Each of a robot's six axes is zeroed by a sprung feeler that drops into a notch in the next link. This part holds the feeler and takes the measuring probe.

- It screws into an M10 × 1.5 thread, at least 11 mm deep, in an aluminium or iron part. Its seat is the face round that thread. On one axis the seat lies in a 19 mm counterbore.
- The face with the notch passes 15 to 17 mm below the seat, depending on the axis. Nothing but the feeler may touch it.
- The feeler comes in a knurled press-in sleeve, 4 mm in diameter and 31 mm long. It must stand square to the seat.
- The probe's socket has a 14 mm bore and goes 10 mm deep over the outer end.
- Die spray and scale; the probe is fitted only at service.
- 2,400 a year.

But for one milled hexagon, everything here is round and on one axis, so I turn it from bar. Stainless 303 cuts freely and needs no coating that would upset the 4 mm bore.

The M10 end is 11 mm long and so stops at least 4 mm short of the moving face. A relief groove, 7.6 mm in diameter and 3 mm wide, lies behind the thread. It lets the shoulder sit flat on its seat, which sets both the feeler's height and its squareness.

The shoulder is 18 mm in diameter, to enter the 19 mm counterbore, and 12 mm high. Above it a spigot, 10 mm long, takes the probe. At the full 14 mm of the socket's bore it would have no play, so I turn it to 13.94 mm, and the probe goes on by hand.

A smooth, round part gives no spanner a hold to tighten it onto its seat, so the outer 5 mm of the spigot are milled to a hexagon, 12 mm across flats. At 13.86 mm over its corners this stays within the probe's socket, and the 5 mm below it, still round, centre the probe. A 15 mm hexagon on the shoulder would leave the spigot whole, but its ring spanner is about 22 mm wide. On the fourth axis the wrist's neck runs 10 mm from the thread's axis, which leaves room for 20 mm. The 12 mm ring spanner is about 19 mm wide and goes on. The bore is reamed right through the 33 mm of length, so the sleeve is guided along its whole 31 mm.

The model, in FreeCAD:

```python
"""Gauge cartridge."""

import math
import FreeCAD as App
import Part
from FreeCAD import Vector

LEAD = 0.8  # lead-in chamfer of seats, spigots and shaft ends
SLIP = 0.06  # spigots are this much under size

GAUGE_STUD = 11
HEXAGON, HEXAGON_HEIGHT = 12, 5  # across flats, at the spigot's end; its corners stay within the gauge's socket
FEELER_BORE = 4

bore = FEELER_BORE / 2
stud = 10 / 2
root = 7.6 / 2
body = 18 / 2
spigot = (14 - SLIP) / 2

# takes the mastering gauge, which presses the feeler onto the next link
contour = [
    (bore, -GAUGE_STUD),
    (stud - LEAD, -GAUGE_STUD),
    (stud, -GAUGE_STUD + LEAD),
    (stud, -3),
    (root, -3),
    (root, 0),
    (body - LEAD, 0),
    (body, LEAD),
    (body, 12 - LEAD),
    (body - LEAD, 12),
    (spigot, 12),
    (spigot, 22 - LEAD),
    (spigot - LEAD, 22),
    (bore, 22),
]
points = [Vector(r, 0, z) for r, z in contour]
profile = Part.Face(Part.makePolygon(points + points[:1]))
piece = profile.revolve(Vector(0, 0, 0), Vector(0, 0, 1), 360)

# The hexagon is what remains inside a ring with a hexagonal hole
base = 22 - HEXAGON_HEIGHT
corner = HEXAGON / 2 / math.cos(math.radians(30))
corners = []
for k in range(6):
    angle = math.radians(30 + 60 * k)
    corners.append(Vector(corner * math.cos(angle), corner * math.sin(angle), base - 1))
hexagon = Part.Face(Part.makePolygon(corners + corners[:1])).extrude(Vector(0, 0, HEXAGON_HEIGHT + 3))
ring = Part.makeCylinder(body + 1, HEXAGON_HEIGHT + 1, Vector(0, 0, base)).cut(hexagon)

result = piece.cut(ring).removeSplitter()
Part.show(result)
```
